- This wheel guides a rubber track round the rear end of a mower's track beam. Datum: the wheel's axis and mid-plane.
- Track: it runs on a steel-cored ridge 100 mm from the axis, between two rows of guide lugs 25 mm apart.
- Bearings: two sealed 6204 (20 × 47 × 14), side by side about the mid-plane, on a fixed 20 mm axle.
- Beam: cheeks 76 mm apart. Its top plate begins 30 mm above the axis and has a slot for the wheel, 38 mm wide and widening to 64 mm above the axle.
- Load: 2.2 kN from the track at peak drive and 0.6 kN of weight, say 2.8 kN radially. Side thrust on slopes.
- Speed: about 90 rpm, in mud, wet grass and grit.
- 800 a year.

A wheel that runs in grit under shock loads suits ductile iron, and 800 a year suits sand casting. I part the mould at the mid-plane and give both sides 2 degrees of draft. An 8 mm web joins a rim 10 mm thick to a 66 mm hub.

The rim is 22 mm wide, which leaves 1.5 mm to the guide lugs on each side. The hub reaches 33 mm from the axis, so it enters the wide part of the beam's slot. At 36 mm wide it passes with 14 mm on each side.

Tread and hub faces are cast with 1.5 mm of stock, the bore with more, and all are turned. The bearing seat is 46.985 mm, a tight fit, because the outer rings turn with the wheel. A 4 mm lip with a 41 mm bore stops the bearings on one side. On the other, a groove of 49.5 mm takes a circlip. Both bearings go in from that side, and 8 mm of iron remains round the groove. The land outside the groove is only 2.15 mm long, where DIN 472 asks for 3.8 mm at full load; the chamfer leaves 1.65 mm of it whole. Even a side thrust as high as the radial load would shear it at only 2800 / (π × 47 × 1.65) = 11.5 MPa, and ductile iron yields at 250 MPa or more, so it holds. The wheel is powder coated with its bore masked: a coat of 0.08 mm would make the seat too tight for the bearings and the groove too narrow for the circlip.

The part in CadQuery (millimetres):

```python
"""Idler."""

from math import radians, tan
import cadquery as cq

EDGE = 0.5
IDLER_R = 100
RIM_W, RIM_T, WEB_T, HUB_D, HUB_W, DRAFT = 22, 10, 8, 66, 36, 2
BEARING_D = 47
BEARING_W = 14
LIP_D = 41
SEAT_D = BEARING_D - 0.015
CIRCLIP_D = 49.5
CIRCLIP_GROOVE = 1.85

lean, rim, web, hub = tan(radians(DRAFT)), RIM_W / 2, WEB_T / 2, HUB_W / 2
half = [
    (HUB_D / 2 - (hub - web) * lean, hub),
    (HUB_D / 2, web),
    (IDLER_R - RIM_T - (rim - web) * lean, web),
    (IDLER_R - RIM_T, rim),
    (IDLER_R, rim),
]
seat, groove = SEAT_D / 2, BEARING_W + CIRCLIP_GROOVE
bore = [
    (LIP_D / 2, -hub),
    (LIP_D / 2, -BEARING_W),
    (seat, -BEARING_W),
    (seat, BEARING_W),
    (CIRCLIP_D / 2, BEARING_W),
    (CIRCLIP_D / 2, groove),
    (seat, groove),
    (seat, hub - EDGE),
    (seat + EDGE, hub),
]

result = (
    cq.Workplane("XZ")
    .polyline(bore + half + [(x, -z) for x, z in reversed(half)])
    .close()
    .revolve(360, (0, 0, 0), (0, 1, 0))
    # the corners where the web meets the hub and the rim
    .edges()
    .filter(lambda e: abs(abs(e.Center().z) - web) < 1e-4)
    .fillet(4)
)
```
